- Top cover of a small robot. It carries the tag that overhead cameras read.
- Datum: the plane of four post tops, midway between left and right, x = 0 at the front pair, x rearward.
- Posts: M2.5 threads at (0, ±15.3) and (73.7, ±14), each 4.5 mm across flats.
- Tag: stuck to a thin plate that needs a flat face of at least 60 × 28 mm, within 5° of level. The plate goes on last. It half covers the front posts and shares the rear posts' screws.
- The front screws must be reachable from above before the plate is fitted.
- A distance sensor stands ahead of x = −7, its top 0.5 mm below the datum. Its bracket reaches back from there to the front posts, its top level with the datum.
- Tag and plate weigh under 5 g. Hands will touch every edge.
- 20 a year.

The load is tiny, so the roof can be thin: 0.5 mm 5052 aluminium, which bends without cracking. At 20 a year, laser cutting and bending need no special tools beyond a 4 mm bar. The fold at the front leaves only 4 mm between top and foot, too little for a press brake's punch. Its second bend is therefore made by hand round the bar, and closed the last 3.5° with the bar out.

The tag's face is 74 mm long and 30.6 mm wide over most of its length. It rises 3.5° toward the front, inside the 5° allowed. A short pad behind it lies level on the rear posts. In front, the sheet turns down and folds back under as a foot, which lies level on the front posts.

The front 8.4 mm of the top narrow to 24.8 mm. That opens both front screws, 30.6 mm apart, to a driver from above.

Side skirts, folded down 35°, stiffen the long thin top. Small reliefs at the ends of the bends keep neighbouring folds from tearing. The ears on the foot have blunted points, and all edges are polished, because people handle them. Polishing doesn't take off a point, though, and with sharp corners the skirts beside the pad would end in one of 74°. So the corners of top and skirts are rounded to 1 mm, and those of the ears' tips, which are only 0.8 mm wide, to 0.4 mm.

The post holes are 2.9 mm, which leaves some room for bending error. Their edges lie only 0.85 mm from the ears' bends and 1.05 mm from those of the pad's skirts. A hole cut before bending wants 1.5 mm there, twice the sheet plus the bend radius, or it is pulled out of round. So the laser cuts these four to only 1.5 mm, which leaves at least 1.55 mm to the bends, and they are drilled out to 2.9 mm after bending. The narrowed top lets the drill reach the front pair from above.

The model, in CadQuery:

```python
"""Roof. The sloping top lies on z = 0, its rear edge on x = 0. On the robot it is tilted, and that edge lies 68.8 behind the front posts."""

import cadquery as cq
from math import cos, radians, sin

SIDES = (-1, 1)  # left, right
FRONT_POST, REAR_POST = (-27.3, 15.3), (46.4, 14)  # x from the robot's own origin, 27.3 behind the front posts; so are ROOF_KNEE_X and ROOF_FOOT_X
FRONT_POSTS = [(FRONT_POST[0], s * FRONT_POST[1]) for s in SIDES]
REAR_POSTS = [(REAR_POST[0], s * REAR_POST[1]) for s in SIDES]
ROOF_T, ROOF_BEND_R, ROOF_SLOPE, ROOF_KNEE_X = 0.5, 0.5, 3.5, 41.5
ROOF_L, ROOF_HALF, ROOF_NECK_L, ROOF_NECK_HALF = 74, 15.3, 8.4, 12.4
ROOF_PAD_L, ROOF_PAD_HALF, ROOF_FOOT_L, ROOF_FOOT_HALF, ROOF_RELIEF = 8.5, 16.5, 8, 17.6, 0.8
SKIRT_ANGLE, SKIRT_W, SKIRT_L, SKIRT_TAPER = 35, 3.5, 62, 16
EAR_H, EAR_OUT, EAR_TIP = 2.5, 4, 0.8  # the ears' points are blunted, so that they don't cut
ROOF_CORNER_R, EAR_CORNER_R = 1, 0.4  # free corners, for the hands: polishing doesn't take off a point
ROOF_WALL = ROOF_L * sin(radians(ROOF_SLOPE)) - 2 * ROOF_BEND_R - ROOF_T
ROOF_FOOT_X = ROOF_KNEE_X - ROOF_L * cos(radians(ROOF_SLOPE))


def mirrored(half):
    """A closed outline from its right half, nose to tail."""
    return [(x, -y) for x, y in half] + half[::-1]


def make_leg(outline, thickness, corners=(), radius=0):
    """A flat part of a bent sheet, its underside on z = 0; a radius rounds the given corners."""
    leg = cq.Workplane("XY").polyline(outline).close().extrude(thickness)
    if radius:
        points = [cq.Vector(x, y, thickness / 2) for x, y in corners]
        leg = leg.edges("|Z").filter(lambda e: any((e.Center() - p).Length < 1e-3 for p in points)).fillet(radius)
    return leg


def make_bend(edge, start, end, angle, thickness=ROOF_T, radius=ROOF_BEND_R):
    """A bend along the edge's x axis, the sheet running on toward its y; positive folds up. Gives the bend and the location of the next leg."""
    axis_z = thickness + radius if angle > 0 else -radius
    bend = (
        cq.Workplane("XZ")
        .polyline([(start, 0), (end, 0), (end, thickness), (start, thickness)])
        .close()
        .revolve(abs(angle), (0, axis_z), (1 if angle > 0 else -1, axis_z))
    )
    turned = cq.Location((0, 0, axis_z)) * cq.Location((0, 0, 0), (1, 0, 0), angle) * cq.Location((0, 0, -axis_z))
    return bend.val().moved(edge), edge * turned


def edge_of(leg, x, y, turn):
    """An edge at x, y of a leg; its y axis is the leg's, turned by so much."""
    return leg * cq.Location((x, y, 0), (0, 0, 1), turn)


def flared(half, neck, start, end):
    """A leg that leaves its bend neck wide and steps out to half."""
    return [(-neck, 0), (neck, 0), (neck, start), (half, start), (half, end), (-half, end), (-half, start), (-neck, start)]


ROOF_TOP = mirrored([(-ROOF_L, ROOF_NECK_HALF), (ROOF_NECK_L - ROOF_L, ROOF_NECK_HALF), (ROOF_NECK_L - ROOF_L, ROOF_HALF), (0, ROOF_HALF)])
ROOF_SKIRT = [(-SKIRT_L, 0), (-ROOF_RELIEF, 0), (-ROOF_RELIEF, SKIRT_W), (SKIRT_TAPER - SKIRT_L, SKIRT_W), (-SKIRT_L, 1)]
ROOF_PAD = flared(ROOF_PAD_HALF, ROOF_HALF, ROOF_RELIEF, ROOF_PAD_L)
ROOF_PAD_SKIRT = [(ROOF_RELIEF, 0), (ROOF_PAD_L, 0), (ROOF_PAD_L + 1, SKIRT_W), (ROOF_RELIEF, SKIRT_W)]
ROOF_FRONT = [(-ROOF_NECK_HALF, 0), (ROOF_NECK_HALF, 0), (ROOF_NECK_HALF, ROOF_WALL), (-ROOF_NECK_HALF, ROOF_WALL)]
ROOF_FOOT = flared(ROOF_FOOT_HALF, ROOF_NECK_HALF, ROOF_RELIEF, ROOF_FOOT_L)
ROOF_EAR = [(ROOF_RELIEF, 0), (ROOF_FOOT_L, 0), (ROOF_FOOT_L + EAR_OUT, EAR_H - EAR_TIP), (ROOF_FOOT_L + EAR_OUT, EAR_H), (-EAR_TIP, EAR_H), (-EAR_TIP, EAR_H - EAR_TIP)]
ROOF_PAD_HOLES = [(y, x - ROOF_KNEE_X) for x, y in REAR_POSTS]
ROOF_FOOT_HOLES = [(y, x - ROOF_FOOT_X) for x, y in FRONT_POSTS]
ROOF_HOLE = 2.9  # cut to 1.5 before bending and drilled out after it: the full hole lies too near the side bends


def handed(outline, way):
    return [(way * x, y) for x, y in outline]


def add_flange(body, edge, outline, angle, radius=0):
    """A bend and its leg, whose outline starts with the two ends of the bend; a radius rounds its other corners."""
    bend, leg = make_bend(edge, outline[0][0], outline[1][0], angle)
    sheet = make_leg(outline, ROOF_T, outline[2:], radius).val().moved(leg)
    return body.union(cq.Workplane(obj=bend)).union(cq.Workplane(obj=sheet)), leg


top = cq.Location((0, 0, 0))
roof = make_leg(ROOF_TOP, ROOF_T, [(ROOF_NECK_L - ROOF_L, s * ROOF_HALF) for s in SIDES], ROOF_CORNER_R)
roof, pad = add_flange(roof, edge_of(top, 0, 0, -90), ROOF_PAD, ROOF_SLOPE)
roof, front = add_flange(roof, edge_of(top, -ROOF_L, 0, 90), ROOF_FRONT, -90 - ROOF_SLOPE)
roof, foot = add_flange(roof, edge_of(front, 0, ROOF_WALL, 0), ROOF_FOOT, -90)
for s in SIDES:
    roof, _ = add_flange(roof, edge_of(top, 0, s * ROOF_HALF, 90 - s * 90), handed(ROOF_SKIRT, s), -SKIRT_ANGLE, ROOF_CORNER_R)
    roof, _ = add_flange(roof, edge_of(pad, s * ROOF_PAD_HALF, 0, -s * 90), handed(ROOF_PAD_SKIRT, -s), -SKIRT_ANGLE, ROOF_CORNER_R)
    roof, _ = add_flange(roof, edge_of(foot, s * ROOF_FOOT_HALF, 0, -s * 90), handed(ROOF_EAR, -s), -90, EAR_CORNER_R)
for leg, holes in ((pad, ROOF_PAD_HOLES), (foot, ROOF_FOOT_HOLES)):
    roof = roof.cut(cq.Workplane(cq.Plane(leg)).pushPoints(holes).circle(ROOF_HOLE / 2).extrude(ROOF_T))

result = roof
```
